On each side of a small rover a sloping member, at 37° to the level, braces the upper frame on the lower one; four are needed a year, for left and right. Measure along it from its lower end, and down from its top face. On its outer side, link plates take M3 bolts at (10.3, 21.7) and (21.7, 10.3) mm below, and at (282.3, 21.7) and (293.7, 10.3) mm above. A cross rail lies on its top face at 288 mm, held by two M3 bolts 5.7 mm to either side of that station and of the middle line, on opposite diagonals left and right. On one strut a stay is bolted to the inner side at (138.3, 10.3). The upper rail's vertical end face stands 24 mm, measured level, beyond the 288 mm station. People lift the 14.5 kg rover by these members, with about 100 N at mid-length. Outdoor use, dry and dusty.

Bolts arrive on three faces and their nuts have to be reached, so I choose a channel, open underneath: 32 x 32 mm, laser-cut and folded from 2 mm 5052-H32. It is 304 mm long. Its upper end then reaches 16 x (cos 37° + sin 37°) = 22.4 mm past the last station, 1.6 mm short of the rail.

Lifted at the middle, it bends by 100 x 272 / 4 = 6,800 N mm. Through its holes the section modulus is about 840 mm³, so the stress is about 8 MPa and does not set the thickness. But the fingers close on the lower edges of the two flanges, and left square by the laser these can cut a hand. So I round both corners of each edge to 0.5 mm along the whole length, on the flat blank before it is folded.

At each joint I cut the full ring of four 3.7 mm holes, not just the diagonal in use. One piece then serves left and right, and the stay fits either. The flanges have rings at 16, 144 and 288 mm; the top face has one at 288 mm only. A row of 8 mm holes at 16 mm pitch runs along all three faces.

The part in FreeCAD (millimetres):

```python
"""Strut, drawn upside down: x runs from its lower end, z downward from its top face."""

import math
import FreeCAD as App
import Part
from FreeCAD import Vector

SHEET = 2
BEND_R = 2
CHANNEL, PITCH, BIG_HOLE, BOLT_HOLE, RING = 32, 16, 8, 3.7, 16
HALF = CHANNEL / 2
RING_STEP = RING / 2 * math.cos(math.radians(45))  # a ring hole's offset, along and across
STRUT = 304
GRIP_R = 0.5  # rounds the flanges' free edges, on which the fingers close
MAST_STAY_AT = 144


def row(first, last, step=PITCH):
    return tuple(first + k * step for k in range(round((last - first) / step) + 1))


def ring_holes(stations, across=0):
    return [(s + i * RING_STEP, across + j * RING_STEP) for s in stations for i in (-1, 1) for j in (-1, 1)]


def long_edges(shape, z):
    """The edges along x at height z."""
    return [e for e in shape.Edges if e.BoundBox.XLength > STRUT / 2 and abs(e.CenterOfMass.z - z) < 0.001]


rings = (HALF, MAST_STAY_AT, STRUT - HALF)  # stations with a ring of bolt holes
holes = row(HALF, STRUT - HALF)  # stations with a large hole
web_rings = (STRUT - HALF,)

corner = BEND_R + SHEET

# A channel along x with its flanges up
part = Part.makeBox(STRUT, CHANNEL, CHANNEL, Vector(0, -HALF, 0))
part = part.cut(Part.makeBox(STRUT + 2, CHANNEL - 2 * SHEET, CHANNEL, Vector(-1, SHEET - HALF, SHEET)))
part = part.makeFillet(corner, long_edges(part, 0))
part = part.makeFillet(BEND_R, long_edges(part, SHEET))
part = part.makeFillet(GRIP_R, long_edges(part, CHANNEL))

drills = []
for spots, d in (([(s, 0) for s in holes], BIG_HOLE), (ring_holes(web_rings), BOLT_HOLE)):
    for x, y in spots:
        drills.append(Part.makeCylinder(d / 2, SHEET + 2, Vector(x, y, -1)))
# Each flange hole is drilled through both flanges
for spots, d in (([(s, HALF) for s in holes], BIG_HOLE), (ring_holes(rings, HALF), BOLT_HOLE)):
    for x, z in spots:
        drills.append(Part.makeCylinder(d / 2, CHANNEL + 2, Vector(x, -HALF - 1, z), Vector(0, 1, 0)))

result = part.cut(Part.makeCompound(drills))
Part.show(result)
```
